At each end of a furnace chamber at up to 1500 °C, a disc closes a fibre liner of 200 mm bore and 280 mm outside, and fits a steel shell of 420.2 mm bore; it is the hot face of 120 mm of insulation that ends at a plate near 200 °C, with board good for 1400 °C behind it. All centres are on the furnace axis: six live 16 mm rods pass on a 140 mm circle at 0°, 60° and so on, carried elsewhere, and an 86 mm ceramic tube passes 1.5 mm low and must find its way in from the chamber side. Three 6 mm pins enter from behind at radius 175 mm (90°, 210°, 330°), two 8 mm dowels, 32 mm long, join it to the liner at radius 120 mm (30°, 150°), and 120 discs are needed a year.

The hot face sees the rods directly, so I use alumina fibre board of the 1700 °C grade. It is routed from the flat, with the hot face up.

The disc is 40 mm thick. By a straight-line fall of 1300 °C over 120 mm, its back is near 1070 °C. The true figure is somewhat higher, but the 1400 °C board has room for it.

A butt joint would let radiation straight out, so a spigot 198 mm across and 10 mm deep enters the liner. The 1 mm gap round it is for cement.

The outside is 419.5 mm, an easy fit in the shell. Rod holes of 22.5 mm keep the rods off the fibre. The 94 mm bore clears the tube's underside by 2.5 mm, and a 4 mm lead-in guides its nose. Pin holes are 6.2 mm. Dowel holes are 8.3 mm and 17 mm deep, so the dowels cannot hold the joint open.

The part in OpenSCAD (millimetres):

```openscad
// Chamber disc. Its spigot, on z = 0, closes the chamber and carries the liner.

$fn = 360;

TOP = 90;
SHELL_R = 211;
CHAMBER_D = 200;
DISC_T = 40;
DISC_D = 419.5;
SPIGOT = 10;
SPIGOT_GAP = 1;  // the liner's bore stays as formed; cement fills the gap and stops the radiation
SPIGOT_D = CHAMBER_D - 2 * SPIGOT_GAP;
PIN_HOLE = 6.2;
PIN_R = 175;
PINS = 3;
DOWEL_R = 120;
DOWEL_ANGLES = [30, 150];  // two at each end centre the liner on its disc and fix its angle
DOWEL_HOLE = 8.3;
DOWEL_DEPTH = 17;
ROD_CIRCLE_R = 70;
RODS = 6;
ROD_HOLE = 22.5;
GUIDE_BORE = 94;
DISC_BORE = GUIDE_BORE;  // as in the ceramic guide that carries the tube behind each disc
DISC_LEAD = 4;
eps = 0.01;

// On a circle about z, looking along the axis, with x outward.
module axial(angle, r, along = 0) {
    rotate([0, 0, angle]) translate([r, 0, along]) children();
}

module disc_face(bore) {
    difference() {
        circle(d = DISC_D);
        circle(d = bore);
        for (k = [0 : RODS - 1])
            axial(k * 360 / RODS, ROD_CIRCLE_R) circle(d = ROD_HOLE);
        pins() circle(d = PIN_HOLE);
    }
}

module pins() {
    for (k = [0 : PINS - 1])
        axial(TOP + k * 360 / PINS, PIN_R) children();
}

module dowels(along) {
    for (angle = DOWEL_ANGLES)
        axial(angle, DOWEL_R, along) children();
}

difference() {
    linear_extrude(DISC_T) disc_face(DISC_BORE);

    // step around the spigot
    translate([0, 0, -eps])
        linear_extrude(SPIGOT + eps)
            difference() {
                circle(SHELL_R);
                circle(d = SPIGOT_D);
            }

    // lead into the bore
    translate([0, 0, -eps])
        cylinder(h = DISC_LEAD + 2 * eps,
                 r1 = DISC_BORE / 2 + DISC_LEAD + eps,
                 r2 = DISC_BORE / 2 - eps);

    // blind dowel holes, from the step into the disc
    dowels(SPIGOT - eps)
        cylinder(h = DOWEL_DEPTH + eps, d = DOWEL_HOLE);
}
```
